A toy robot's face needs a coloured frame that carries its window and lamp board. Datum: face centre, x across, y up, z out; the face leans back 19° from upright.
- Dome opening: oval 76.4 × 55 with a crest narrowing to 3.4 at y 46. The frame goes in from the front and follows the dome's curve. The dome ends at y −9.4; below that the same oval is cut in the lower shell, onto which the dome is lowered with the frame in it.
- Window: oval 70 × 49, edge seated at z −2.8; four snap tabs at x ±15, top and bottom, hooking at z −12.
- A lamp mask, back of its rim at z −2.8, and a board (54 × 31, centred y −0.5), front at z −4.6, are screwed to each other and held by the frame. The mask's two eye trays, 19.3 square at z −2.8 and centred at x ±17.5, y 5.5, reach back to z −4.2.
- Dome bosses at x ±31.7, y 9.5, z −9.6 take upright 2 mm screws.
- An upright key, 10.6 × 10.8, passes the crest at y 32.5.
- Antenna roots, 6.6 × 5.6, pass at x ±25.3, y 21.
- 70 N pushed on the window. 50,000 a year.

The window's 70 N has to reach the dome through this frame, so the seat is a ledge 1.8 mm thick, opened for the lamps and the window's tabs. ABS, injection moulded, takes the colour and the many small features in one piece.

The visible rim is just under 3 mm wide and lies 0.5 mm under the dome's skin. The outline is 0.15 mm smaller than the opening and drafted 1°, so it slides in from the front without scraping. Only at the crest's tip is the gap wider: the frame ends square there, 1.4 mm short of the slot's rounded end.

Behind the ledge, ribs at x ±15 run back to z −11.8. The window's barbs hook behind them with 0.2 mm play, and the depth gives the snap tabs length to bend. Two screw tabs, 2.4 mm thick, have slots instead of round holes, because the screws stand upright while the frame leans. The key hole clears its cap by 0.25 mm. Notches open rearward for the antenna roots. The gate sits on a lug behind the rim, out of sight.

The model, in CadQuery:

```python
"""Bezel. In the face's coordinates."""

import math
import cadquery as cq

BODY_R = 66
SEAM_Z = 28
DOME_H = 45
DOME_N = 2.14  # fullness of the dome; 2 is an ellipse
BELLY_Z = 3  # ground clearance
BELLY_R = 30  # flat part of the underside
BELLY_N = 3.2
SEAM_DRAFT = 1.5
DRAFT = 0.7
FACE_LEAN = 19
FACE = cq.Plane((-54.2, 0, 37.6), (0, -1, 0), (-math.cos(math.radians(FACE_LEAN)), 0, math.sin(math.radians(FACE_LEAN))))
VISOR_A = 35
VISOR_B = 24.5
BEZEL_A, BEZEL_B, BEZEL_SINK, BEZEL_T = 38.2, 27.5, 0.5, 2
FACE_GAP = 0.15
FACE_DRAFT = 1
CREST = [(1.7, 46), (2.1, 41.8), (3.6, 38.2), (6.4, 34.4), (10.6, 30.4), (16, 26.4)]  # half width, height
CREST_TIP_X = -16.5
LEDGE_FRONT, LEDGE_BACK = -2.8, -4.6
GATE_LUG_X, GATE_LUG_Z, GATE_LUG_T, GATE_LUG_W = 38, -9, 1.8, 3  # the bezel is gated on a lug behind its rim, whose end stands free inside the shell
WINDOW = (51.4, 28, -0.3)  # width, height and middle of the opening in the ledge
CATCH_X = 15
CATCH_W = 4.8
CATCH_SEAT = -11.8
CATCH_END = -14.2
EYE_X = 17.5
EYE_Y = 5.5
LAMP_PITCH = 3
LAMP_COUNT = 5
EYE_T, EYE_FLARE = 1, 50  # the lamp mask's eye trays: thickness of the floor and flare of the sides in degrees; the ledge is opened round them
MASK_BACK = -4.2
TAB_AT, TAB_W, TAB_Z, TAB_T = (-42, 31.7), 5.4, 41, 2.4  # the bezel's screw tabs
ANTENNA = [(-43.6, 52, 3.3, 2.8), (-43.6, 57, 3.3, 2.8), (-43.8, 61.5, 3.1, 2.8), (-44.7, 66.5, 2.9, 2.8), (-46.8, 71.3, 3.1, 3.2),
           (-50.4, 74.8, 3.9, 4.2), (-54.8, 76, 4.4, 4.9), (-58.8, 75.6, 3.8, 4.7)]
ANTENNA_Y = 25.3
FOOT_Z = 52.2
KEY_GAP = 0.25
POWER_KEY = (-37, 5.3, 5.4, 2)
SMALL = (2, 1.6, 2.3, 4.4)


def tan(degrees):
    return math.tan(math.radians(degrees))


def grown(points, by, closed=True):
    """Points of an anticlockwise outline, moved outward."""
    out = []
    for k, (x, y) in enumerate(points):
        a, b = (points[k - 1], points[(k + 1) % len(points)]) if closed else (points[max(k - 1, 0)], points[min(k + 1, len(points) - 1)])
        run = math.dist(a, b)
        out.append((x + by * (b[1] - a[1]) / run, y - by * (b[0] - a[0]) / run))
    return out


def meridian(upper, offset):
    """The body's outline as (radius, height), from the seam to the crown or to the flat of the belly."""
    start, high, n = (0, DOME_H, DOME_N) if upper else (BELLY_R, BELLY_Z - SEAM_Z, BELLY_N)

    def point(turn):
        reach = (abs(math.cos(turn)) ** n + abs(math.sin(turn)) ** n) ** (-1 / n)
        rise = high * reach * math.sin(turn)
        return start + (BODY_R - start - abs(rise) * tan(SEAM_DRAFT)) * reach * math.cos(turn), SEAM_Z + rise

    turns = [k * math.pi / 20 for k in range(1, 10)]
    middle = [grown([point(t + d) for d in (-0.01, 0, 0.01)], offset if upper else -offset, False)[1] for t in turns]
    return [(BODY_R + offset, SEAM_Z), *middle, (start, SEAM_Z + high + (offset if upper else -offset))]


def skin(offset=0.0):
    """The whole body, larger or smaller by offset."""
    dome = [(-r, z) for r, z in meridian(True, offset)]
    belly = [(-r, z) for r, z in meridian(False, offset)][::-1]
    return (
        cq.Workplane("XZ")
        .spline(dome, tangents=[(tan(SEAM_DRAFT), 1), (1, 0)])
        .lineTo(0, belly[0][1])
        .lineTo(*belly[0])
        .spline(belly, tangents=[(-1, 0), (-tan(SEAM_DRAFT), 1)])
        .wire()
        .revolve(360, (0, 0, 0), (0, 1, 0))
    )


def block(x0, x1, y0, y1, z0, z1):
    return cq.Workplane("XY", origin=(x0, y0, z0)).box(x1 - x0, y1 - y0, z1 - z0, centered=False)


def rib(x0, x1, y0, y1, z0, z1, draft=DRAFT):
    """A rib of that plan at z0, which widens toward z1 by the draft."""
    w, d, h = x1 - x0, y1 - y0, z1 - z0
    more = h * tan(draft)
    return cq.Workplane("XZ", origin=(x0, y1, z0)).wedge(w, h, d, -more, -more, w + more, d + more, centered=False)


def oval(a, b, z0, z1, draft=0.0):
    """An elliptical prism of half axes a and b at z = 0, which widens with z by the draft."""
    return (
        cq.Workplane("XY", origin=(0, 0, z0))
        .ellipse(a + z0 * tan(draft), b + z0 * tan(draft))
        .workplane(offset=z1 - z0)
        .ellipse(a + z1 * tan(draft), b + z1 * tan(draft))
        .loft(ruled=True)
    )


def face_prism(by, z0=-34, z1=14):
    """The bezel's outline with its crest, drawn along the face's normal, in the face's coordinates."""
    side = [(BEZEL_A * math.sin(t), -BEZEL_B * math.cos(t)) for t in (math.radians(14 * k) for k in range(1, 11))] + CREST[::-1]
    points = [(-x, y) for x, y in side[::-1]] + [(0, -BEZEL_B)] + side
    steps = [sum(math.dist(a, b) for a, b in zip(points[:k], points[1:k + 1])) for k in range(len(points))]
    rings = []
    for z in (z0, z1):
        outline = grown(points, by + z * tan(FACE_DRAFT), False)
        rings.append(cq.Workplane("XY", origin=(0, 0, z)).spline(outline, parameters=steps).close().val())
    return cq.Workplane(obj=cq.Solid.makeLoft(rings, True))


def on_face(shape):
    """A shape of the body's frame, in the face's coordinates."""
    return cq.Workplane(obj=shape.val().moved(cq.Location(FACE).inverse))


def tab_slope():
    """All that lies under the slanted joint between the bezel's tabs and their bosses."""
    lean = math.radians(FACE_LEAN + FACE_DRAFT)
    joint = cq.Plane((TAB_AT[0], 0, TAB_Z + TAB_T), (0, 1, 0), (math.sin(lean), 0, math.cos(lean)))
    return cq.Workplane(joint).rect(90, 24).extrude(-12)


def catch_zones(wide):
    return rib(CATCH_X - wide / 2, CATCH_X + wide / 2, -30, 30, CATCH_END - 0.5, 0).mirror("YZ", union=True)


def power_hole(by, top=8):
    x, a, b, _ = POWER_KEY
    return oval(b + by, a + by, -9, top, 0.5).rotate((0, 0, 0), (0, 0, 1), 90).translate((x, 0, 64))


def tab_hole(side, down):
    """The slot that lets an upright screw through a tab of the leaning bezel, in the face's coordinates."""
    middle = FACE.toLocalCoords(cq.Vector(TAB_AT[0], side * TAB_AT[1], TAB_Z + TAB_T / 2))
    wide = SMALL[2] - 0.1
    return (
        cq.Workplane(cq.Plane(middle + cq.Vector(0, TAB_T, 0), (0, 0, 1), (0, -1, 0)))
        .slot2D(TAB_T * tan(FACE_LEAN) - 0.1 + wide, wide)
        .extrude(TAB_T + down)
    )


def eye_fields(more, height):
    """Prisms on the floors of the lamp mask's two eye trays, larger by so much."""
    side = LAMP_COUNT * LAMP_PITCH + 2 * more
    return (
        cq.Workplane("XY", origin=(0, 0, LEDGE_BACK))
        .pushPoints([(-EYE_X, EYE_Y), (EYE_X, EYE_Y)])
        .rect(side, side)
        .extrude(height)
        .edges("|Z")
        .fillet(LAMP_PITCH / 2 + more)
    )


def antenna_notch(side):
    x, _, thick, wide = ANTENNA[1]
    return (
        cq.Workplane("XY", origin=(x - thick - KEY_GAP + 7, side * (ANTENNA_Y + 0.2), FOOT_Z - 3))
        .slot2D(14, 2 * (wide + KEY_GAP + 0.3))
        .extrude(14)
    )


hollow = (
    on_face(skin(-BEZEL_SINK - BEZEL_T))
    .union(block(-50, 50, -40, 18, -40, LEDGE_BACK))
    .intersect(block(-99, 99, -99, 99, -199, LEDGE_BACK))
)

x, y = TAB_AT
tabs = (
    rib(x - 9, x + TAB_W / 2, y - TAB_W / 2, y + TAB_W / 2, TAB_Z, TAB_Z + 8, 0)
    .intersect(tab_slope())
    .mirror("XZ", union=True)
)

bezel = (
    face_prism(-FACE_GAP)
    .intersect(on_face(skin(-BEZEL_SINK)))
    .cut(hollow)
    .cut(on_face(block(CREST_TIP_X, 20, -10, 10, 55, 80)))
)
for s in (-1, 1):
    x = s * TAB_AT[1]
    bezel = bezel.union(on_face(tabs).intersect(rib(x - TAB_W / 2 + 0.2, x + TAB_W / 2 - 0.2, -5, 20, -15, LEDGE_BACK + 0.5)))
for side in (-1, 1):
    bezel = bezel.cut(tab_hole(side, 3))

gate_lug = (
    cq.Workplane("XY", origin=(GATE_LUG_X - GATE_LUG_T / 2, 0, GATE_LUG_Z))
    .rect(GATE_LUG_T, GATE_LUG_W)
    .workplane(offset=LEDGE_BACK + 0.5 - GATE_LUG_Z)
    .center(-0.15, 0)
    .rect(GATE_LUG_T, GATE_LUG_W + 0.15)
    .loft(ruled=True)
)
bezel = bezel.union(gate_lug)
bezel = bezel.cut(oval(VISOR_A + FACE_GAP + 0.05, VISOR_B + FACE_GAP + 0.05, LEDGE_FRONT, 14, FACE_DRAFT))

window = (
    cq.Workplane("XY", origin=(0, WINDOW[2], LEDGE_BACK))
    .rect(WINDOW[0], WINDOW[1])
    .extrude(3)
    .edges("|Z")
    .fillet(3)
    .union(eye_fields(EYE_T / 2 + (LEDGE_FRONT - MASK_BACK) * tan(EYE_FLARE) + 0.2, 3))
)
bezel = bezel.cut(window)

ring = oval(VISOR_A + 1.8, VISOR_B + 1.8, CATCH_SEAT, LEDGE_BACK + 0.5, DRAFT).cut(oval(VISOR_A - 1, VISOR_B - 1, CATCH_END, 0))
bezel = bezel.union(ring.intersect(catch_zones(CATCH_W)))
slot = oval(VISOR_A + FACE_GAP, VISOR_B + FACE_GAP, CATCH_END, LEDGE_FRONT + 0.01, -DRAFT).cut(oval(VISOR_A - 2, VISOR_B - 2, CATCH_END - 1, 0))
bezel = bezel.cut(slot.intersect(catch_zones(CATCH_W + 0.6)))

bezel = bezel.cut(on_face(power_hole(KEY_GAP)))
floor = oval(VISOR_A + 1.6, VISOR_B + 1.6, -16, 4, FACE_DRAFT)
for side in (-1, 1):
    bezel = bezel.cut(on_face(antenna_notch(side)).cut(floor))

result = bezel
```
